Each pole of a 250 A, 400 V circuit breaker needs a stationary contact on a flat copper bar 20 mm wide. A tungsten-copper tip, 5 mm wide across the bar and 8 mm long along it, closes centrally on this contact 2 mm above the bar with 22 to 26 N, and a steel arc runner begins 4.3 mm from the contact's centre. The contact carries 250 A in a closed case without a fan, must not weld over 8,000 operations or at a break of up to 50 kA, and is wanted in 180,000 pieces a year, three per breaker.

With only 22 to 26 N behind it, the contact needs a face that stays conductive and doesn't weld. Bare copper would oxidise and its resistance would rise. I use silver-nickel: the silver keeps this face conductive, and it is unlike the tungsten-copper opposite, which makes welding less likely. The tungsten-copper can still oxidise and raise the resistance, so the temperature rise at 250 A, new and after switching, remains to be tested. Welding and wear remain to be tested too.

The tip is pressed from powder and sintered, so it is a plain prism of 8 x 8 x 2 mm with 0.5 mm corner radii. It can be silver soldered either way up.

- **Width:** 8 mm leaves 1.5 mm on each side of the moving tip, so sideways play in the arm doesn't carry it off the silver.
- **Length:** 8 mm matches the moving tip and ends 0.3 mm before the arc runner.
- **Joint:** the soldered face carries 250 A / 64 mm² = 3.9 A/mm².

CAD program (FreeCAD, mm):

```python
"""Fixed tip."""

import FreeCAD as App
import Part
from FreeCAD import Vector

TIP_L = 8
TIP_T = 2
CORNER_R = 0.5

tip = Part.makeBox(TIP_L, TIP_L, TIP_T, Vector(-TIP_L / 2, -TIP_L / 2, 0))
upright = [e for e in tip.Edges if e.BoundBox.ZLength > TIP_T / 2]
result = tip.makeFillet(CORNER_R, upright)
Part.show(result)
```
